- Closes the top of a toy quadcopter's body and carries its two rear arms. Datum: seam z = 0, centreline, nose toward -y.
- Lower body: 44.4 wide, y -50.5 to 50. Its front ears, 19 across at (±33.5, -46), need a lid; ribs in them and in their necks rise to z 2.8. Its rear necks are hollow down to z -3, its rear ears to z -3.8. Six 1.4 mm screws rise to z 5.8 at x ±17.1, y -36, 0, 36. It offers a 3.3 mm socket at (17.1, -36) and a 3.3 mm slot along y at (17.1, 36).
- Arms: vertical pivots at (±33.5, 46), barrels 19 across standing at z 5.1, journals 10.4 across reaching 3 down. Travel 123° forward, from 33° behind the cross axis.
- Under each journal turns a 13 mm disc; its stop lug reaches radius 8.1 and z -1.7. A sprung 120° cone on the arm, at radius 7, must drop in 0.4 at both ends.
- Two 0.8 mm leads enter through each journal.
- Power button: 6 mm at (0, 18), 8 mm flange at z 10.5.
- Wiring reaches z 11.
- Loads: 15 N on top; 15 N upward, 86 from a pivot.
- 100,000 a year.

The hard load is the arm's: 15 N x 86 mm = 1.3 N m at an ear that stands out from the body. At this volume I mould the cover in ABS, with 1.2 mm walls, and thicken only the load path. The ear's floor is 2.8 mm. From it two keels, 1.65 mm thick at the seam, run through the neck and 2.8 mm past the seam. Inside they run out on a 10 mm radius into webs that tie left to right.

A horseshoe rib in each rear ear gives the lug its two end stops. The cone's seats lie 4° past them, so the plunger presses the arm against the stop. Notches in the horseshoes let the leads through.

Six bosses, 3.2 mm at the seam, take the screws; two of them also locate the cover. The button's boss ends 0.4 mm above the flange, so closing the cover can't press the switch. All features draw along z, so the mould needs no slides.

The part in build123d (millimetres):

```python
"""Top cover."""

import math
from functools import cache
from types import SimpleNamespace
from build123d import *

BODY_HALF, NOSE_Y, TAIL_Y = 22.2, -50.5, 50
SIDE_R, NOSE_R, TAIL_R, CORNER_R = 900, 36, 70, 7  # arcs of the plan
CROWN_Y, CROWN_Z, CROWN_ALONG_R, CROWN_ACROSS_R = -8, 15, 330, 80
BROW_R, COVER_DRAFT = 2, 1
BELLY_Z, BELLY_R, BELLY_DRAFT, TAIL_TUCK = -19, 3, 2.5, 3
WALL = 1.2
INSIDE_R, ROOT_R = WALL / 2, WALL / 4  # between walls, and at the roots of ribs and bosses
PIVOT_X, PIVOT_Y = 33.5, 46
BARREL_D, EAR_H, NECK_H = 19, 5, 4.2  # ear and neck, each side of the seam
NECK_IN, NECK_OUT, NECK_FLARE = 38.8, 47.4, 30  # its two edges, and where its blend leaves the flank
DRAFT = 0.6  # ribs, bosses and bores
PILOT_D = 1.1
BOSS_D = 3.2
BODY_SCREWS = [(s * 17.1, y) for s in (-1, 1) for y in (-36, 0, 36)]
SEAM_PLAY = 0.2  # round the ribs that reach into the other shell
EAR_FLOOR = 2.8
NECK_WALL = 2.8
JOURNAL_D, PIVOT_PLAY = 10.4, 0.1
KEELS, KEEL_T, KEEL_H = (40.1, 45.1), 2, 2.8  # two ribs through each neck that bears an arm; they reach past the seam into the other shell
KEEL_FULL_X, KEEL_END_X, TIE_Z, LEAD_WAY_Z = 18, 13.5, 2, 1.5  # they slope away inside the body; the leads pass between them
TIE_BLEND_R, TIE_BLEND_X = 10, 8  # in the cover they run out on this radius into the ties, and end here
NIB_X, NIB_D, LEAD_D = 19, 1.6, 0.8  # two nibs between the keels grip the leads
STOP_R = 6.7
LUG_HALF = 18
DETENT_X, DETENT_SINK, DETENT_SLOPE = 7, 0.4, 30
DETENT_PAST = 4  # degrees; the seats lie beyond the stops, so that the plunger presses the arm against them
PLUNGER_TIP_D = 0.8
LIP_GAP = 0.3
SWITCH_Y = 18
BUTTON_D = 6
BUTTON_STOP_Z = 10.5
BUTTON_PLAY = 0.4
REAR = SimpleNamespace(length=77.5, angle=33, fold=123, z=9.7, side=-1, root_low=-4.6, root_high=5.2, low=4.1, mid_low=3.7, high=4.2, joint=-1.2, spar=2, taper=5, ramp=0.5,
                       screw=16, back=-7, back_joint=0, tie=BOSS_D)


def tan(degrees):
    return math.tan(math.radians(degrees))


def polar(r, degrees):
    return r * math.cos(math.radians(degrees)), r * math.sin(math.radians(degrees))


def heading(arm, sx):
    """Where an open arm points, in degrees from +x."""
    return -arm.side * arm.angle if sx > 0 else 180 + arm.side * arm.angle


def folding(arm, sx):
    """The turn about +z that folds it."""
    return arm.side * sx * arm.fold


def peg(d, tip, root, places=((0, 0),), mode=Mode.ADD, draft=DRAFT):
    """Round bosses or cored holes, d across at the level tip and growing with their draft toward the level root."""
    wide = d / 2 + abs(tip - root) * tan(draft)
    with Locations(*[(x, y, (tip + root) / 2) for x, y in places]):
        if draft:
            Cone(*((wide, d / 2) if tip > root else (d / 2, wide)), abs(tip - root), mode=mode)
        else:
            Cylinder(d / 2, abs(tip - root), mode=mode)


def hole(d, z0, z1, places=((0, 0),)):
    peg(d, z0, z1, places, Mode.SUBTRACT, 0)


def drafted(outline, root, tip, draft=DRAFT):
    """The outline at the level root, narrowing toward the level tip."""
    prisms = [Solid.extrude_taper(face if face.normal_at().Z > 0 else -face, (0, 0, abs(tip - root)), draft) for face in outline.faces()]
    return Part([(p if (p.center().Z > 0) == (tip > root) else p.mirror(Plane.XY)).translate((0, 0, root)) for p in prisms])


def rib(x0, x1, y0, y1, root, tip, mode=Mode.ADD, draft=DRAFT):
    with BuildSketch(mode=Mode.PRIVATE) as plan:
        with Locations(((x0 + x1) / 2, (y0 + y1) / 2)):
            Rectangle(abs(x1 - x0), abs(y1 - y0))
    add(drafted(plan.sketch, root, tip, draft), mode=mode)


def web(half, y, thick, root, tip):
    """A rib across the middle, with round ends."""
    with BuildSketch(mode=Mode.PRIVATE) as plan:
        with Locations((0, y)):
            SlotOverall(2 * half, thick)
    add(drafted(plan.sketch, root, tip))


def turned(points, axis=Axis.Z):
    """A solid of revolution from its half section, (r, z) about z or (x, r) about x."""
    with BuildPart() as solid:
        with BuildSketch(Plane.XZ):
            with BuildLine():
                Polyline(*points, close=True)
            make_face()
        revolve(axis=axis)
    return solid.part


def sector(r0, r1, a0, a1):
    a0, a1 = sorted((a0, a1))
    with BuildSketch() as piece:
        with BuildLine():
            inner, outer = (CenterArc((0, 0), r, a0, a1 - a0) for r in (r0, r1))
            Line(inner @ 0, outer @ 0)
            Line(inner @ 1, outer @ 1)
        make_face()
    return piece.sketch


def body_plan(inset, tuck=0):
    with BuildSketch() as plan:
        Rectangle(200, 200)
        for centre, r in (((BODY_HALF - SIDE_R, 0), SIDE_R), ((SIDE_R - BODY_HALF, 0), SIDE_R)):
            with Locations(Location(centre, 90)):
                Circle(r - inset, mode=Mode.INTERSECT)
        with BuildSketch(mode=Mode.INTERSECT):
            with BuildLine():
                ends = []
                for y, r, way in ((NOSE_Y, NOSE_R, -1), (TAIL_Y - tuck, TAIL_R, 1)):
                    half = math.degrees(math.asin((BODY_HALF + 3) / (r - inset)))
                    ends.append(CenterArc((0, y - way * r), r - inset, 90 * way - half, 2 * half))
                Line(ends[0] @ 1, ends[1] @ 0)
                Line(ends[1] @ 1, ends[0] @ 0)
            make_face()
        fillet(plan.vertices().group_by(Axis.Y)[0], CORNER_R - inset)
        fillet(plan.vertices().group_by(Axis.Y)[-1], CORNER_R + tuck - inset)
    return plan.sketch


def neck_plan(inset):
    """The neck that carries the right rear ear, flared into flank and tail."""
    with BuildSketch() as plan:
        with BuildLine():
            side, tail = (BODY_HALF - 1.6, NECK_FLARE), (10, NECK_OUT + 0.8)
            inner = ThreePointArc(side, (BODY_HALF + 2, NECK_IN - 2.6), (PIVOT_X - 3, NECK_IN + 0.6))
            outer = ThreePointArc((PIVOT_X - 2, NECK_OUT + 2.4), (BODY_HALF - 2, NECK_OUT), tail)
            Line(inner @ 1, outer @ 0)
            Polyline(tail, (10, NECK_FLARE), side)
        make_face()
        if inset:
            offset(amount=-inset, kind=Kind.INTERSECTION)
    return plan.sketch


def hull(side, inset):
    """The body above (1) or below (-1) the seam, without its ears, made smaller by inset."""
    end, draft = (CROWN_Z + 1, COVER_DRAFT) if side > 0 else (BELLY_Z + inset, BELLY_DRAFT)
    sections = [body_plan(inset), body_plan(inset + abs(end) * tan(draft), TAIL_TUCK * max(end / BELLY_Z, 0)).translate((0, 0, end))]
    with BuildPart() as half:
        loft(sections, ruled=True)
        if side > 0:
            with BuildSketch(Plane.XZ.offset(-CROWN_Y)):
                with BuildLine():
                    arc = CenterArc((0, CROWN_Z - CROWN_ACROSS_R), CROWN_ACROSS_R - inset, 70, 40)
                    Polyline(arc @ 1, ((arc @ 1).X, -20), ((arc @ 0).X, -20), arc @ 0)
                make_face()
            spine = Axis((0, CROWN_Y, CROWN_Z - CROWN_ALONG_R), (1, 0, 0))
            add(revolve(axis=spine, revolution_arc=30, mode=Mode.PRIVATE).rotate(spine, -15), mode=Mode.INTERSECT)
            fillet(half.faces().sort_by(Axis.Z)[-1].edges(), BROW_R - inset)
        else:
            fillet(half.faces().sort_by(Axis.Z)[0].edges(), BELLY_R - inset)
    return half.part


def ears(side=0):
    """Centres of the ears; side 1 the front ones, -1 the rear ones."""
    return [(sx * PIVOT_X, -s * PIVOT_Y) for s in (1, -1) if side in (0, s) for sx in (-1, 1)]


def ear_r(inset):
    return BARREL_D / 2 - inset


@cache
def shell_form(side, inset, shut=False):
    """Hull, necks and ears of one shell. shut: the ears that bear an arm stay closed toward their necks, which are thicker."""
    necks, corner = [], INSIDE_R + WALL - inset
    for end in (1, -1):
        wall = NECK_WALL if shut and end == side else inset
        neck = drafted(neck_plan(wall), 0, side * (NECK_H - wall), 2)
        if WALL <= wall < NECK_WALL:
            neck = neck.fillet(corner, neck.faces().sort_by(Axis.Z)[-(side > 0)].edges().filter_by(GeomType.CIRCLE))
        necks += [n if end > 0 else n.mirror(Plane.XZ) for n in (neck, neck.mirror(Plane.YZ))]
    with BuildPart() as form:
        add(hull(side, inset))
        add(necks)
        if shut:
            hole(BARREL_D - 0.4, -EAR_H, EAR_H, ears(-side))
        height = EAR_H - inset
        peg(2 * (ear_r(inset) - height * tan(1)), side * height, 0, ears(), draft=1)
        rims = [e for e in form.edges().filter_by(GeomType.CIRCLE) if abs(e.arc_center.Z - side * height) < 0.01 and abs(e.radius - ear_r(inset)) < 0.2]
        if not inset:
            chamfer(rims, 0.5)
        elif inset >= WALL:
            fillet(rims, corner)
    return form.part


def lug_heading(arm, sx):
    """The disc's lug points across the open arm, away from the body."""
    return heading(arm, sx) - math.copysign(90, folding(arm, sx))


def ear_bearing(arm, sx):
    """Floor and horseshoe rib inside the ear that bears this arm."""
    side, turn, lug = -arm.side, folding(arm, sx), lug_heading(arm, sx)
    way, root = math.copysign(1, turn), side * (EAR_H - WALL / 2)
    faces = lug + turn + way * LUG_HALF, lug + way * (360 - LUG_HALF)
    with BuildPart() as inside:
        peg(2 * ear_r(WALL / 2), side * (EAR_H - EAR_FLOOR), root, draft=0)
        for inner, outer, top in ((STOP_R + 0.5, ear_r(WALL / 2), 0), (STOP_R - 0.03, ear_r(WALL + SEAM_PLAY), -side * KEEL_H)):
            add(drafted(sector(inner, outer, *faces), root, top, 0.5))
    return inside.part.translate((sx * PIVOT_X, -arm.side * PIVOT_Y, 0))


def keels(side):
    """The ribs from the horseshoes into the body; side 1 in the cover's tail, -1 in the lower body's nose."""
    with BuildPart() as ribs:
        for y in KEELS:
            rib(TIE_BLEND_X if side > 0 else KEEL_END_X, PIVOT_X - 4, side * (y - KEEL_T / 2), side * (y + KEEL_T / 2), side * 20, -side * KEEL_H, draft=0.5)
        peg(NIB_D - 0.04, -side * KEEL_H, side * 20, [(NIB_X, side * (sum(KEELS) / 2 + s * (LEAD_D + NIB_D / 2))) for s in (-1, 1)], draft=0.5)
        foot, knee = (KEEL_FULL_X + 1, -KEEL_H - 1), KEEL_FULL_X - KEEL_H - TIE_Z
        with BuildSketch(Plane.XZ) as slope:
            with BuildLine():
                Polyline(*[(x, side * z) for x, z in (foot, (knee, TIE_Z), (0, TIE_Z), (0, -9))], close=True)
            make_face()
            if side > 0:
                fillet(slope.vertices().sort_by(Axis.X)[-2], TIE_BLEND_R)
        extrude(amount=60, both=True, mode=Mode.SUBTRACT)
        hole(2 * STOP_R + 0.6, -20, 20, [(PIVOT_X, side * PIVOT_Y)])
        add(shell_form(side, WALL / 2) + shell_form(-side, WALL + SEAM_PLAY), mode=Mode.INTERSECT)
    return [ribs.part, ribs.part.mirror(Plane.YZ)]


def lead_ways(side):
    """Notches in the horseshoes for the motor leads."""
    for sx in (-1, 1):
        rib(sx * (PIVOT_X - 10), sx * (PIVOT_X - 4), side * (KEELS[0] + KEEL_T / 2 + 0.5), side * (KEELS[1] - KEEL_T / 2 - 0.1), -side * (KEEL_H + 0.1), -side * LEAD_WAY_Z, Mode.SUBTRACT)


def detent_seats(arm):
    """Where the plungers of both arms drop in, open and folded."""
    seats = []
    for sx, (x, y) in zip((-1, 1), ears(arm.side)):
        past = math.copysign(DETENT_PAST, folding(arm, sx))
        seats += [(x + dx, y + dy) for dx, dy in (polar(DETENT_X, heading(arm, sx) + turn) for turn in (-past, folding(arm, sx) + past))]
    return seats


def journal_bores(arm):
    side, r = -arm.side, JOURNAL_D / 2 + PIVOT_PLAY
    with Locations(*ears(arm.side)):
        add(turned([(0, side * (EAR_H + 1)), (r + 0.3, side * (EAR_H + 1)), (r + 0.3, side * EAR_H), (r, side * (EAR_H - 0.3)), (r, 0), (0, 0)]), mode=Mode.SUBTRACT)
    # the plunger's conical seats
    mouth, deep = PLUNGER_TIP_D / 2 + DETENT_SINK / tan(DETENT_SLOPE) + 2 * DETENT_X * math.sin(math.radians(DETENT_PAST / 2)), DETENT_SINK + LIP_GAP
    seat = turned([(0, side * (EAR_H + 0.1)), *[(mouth - dz / tan(DETENT_SLOPE), side * (EAR_H - dz)) for dz in (-0.1, deep)], (0, side * (EAR_H - deep))])
    with Locations(*detent_seats(arm)):
        add(seat, mode=Mode.SUBTRACT)


def crown(x, y):
    """Height of the cover's outside."""
    return CROWN_Z - x**2 / (2 * CROWN_ACROSS_R) - (y - CROWN_Y) ** 2 / (2 * CROWN_ALONG_R)


with BuildPart() as inside:
    peg(BOSS_D, 0, CROWN_Z, BODY_SCREWS)
    peg(BUTTON_D + 2.8, BUTTON_STOP_Z + BUTTON_PLAY, CROWN_Z, [(0, SWITCH_Y)])
    for y in KEELS:  # tie the keels of both sides together
        web(KEEL_END_X + 1.5, y, WALL, CROWN_Z, TIE_Z)
    add(hull(1, WALL / 2), mode=Mode.INTERSECT)
with BuildPart() as cover:
    add(shell_form(1, 0))
    add(shell_form(1, WALL, True), mode=Mode.SUBTRACT)
    add(inside.part)
    fillet(cover.edges(Select.NEW), ROOT_R)
    add([ear_bearing(REAR, sx) for sx in (-1, 1)])
    add(keels(1))
    lead_ways(1)
    journal_bores(REAR)
    for x, y in BODY_SCREWS:
        peg(PILOT_D - 0.06, crown(x, y) - WALL - 0.3, -0.1, [(x, y)], Mode.SUBTRACT, 0.5)
    # the button's bore and its lead-in
    peg(BUTTON_D + 0.4, CROWN_Z, BUTTON_STOP_Z - 0.1, [(0, SWITCH_Y)], Mode.SUBTRACT)
    peg(BUTTON_D + 0.4, BUTTON_STOP_Z + BUTTON_PLAY + 0.9, BUTTON_STOP_Z, [(0, SWITCH_Y)], Mode.SUBTRACT, 30)

result = cover.part
```
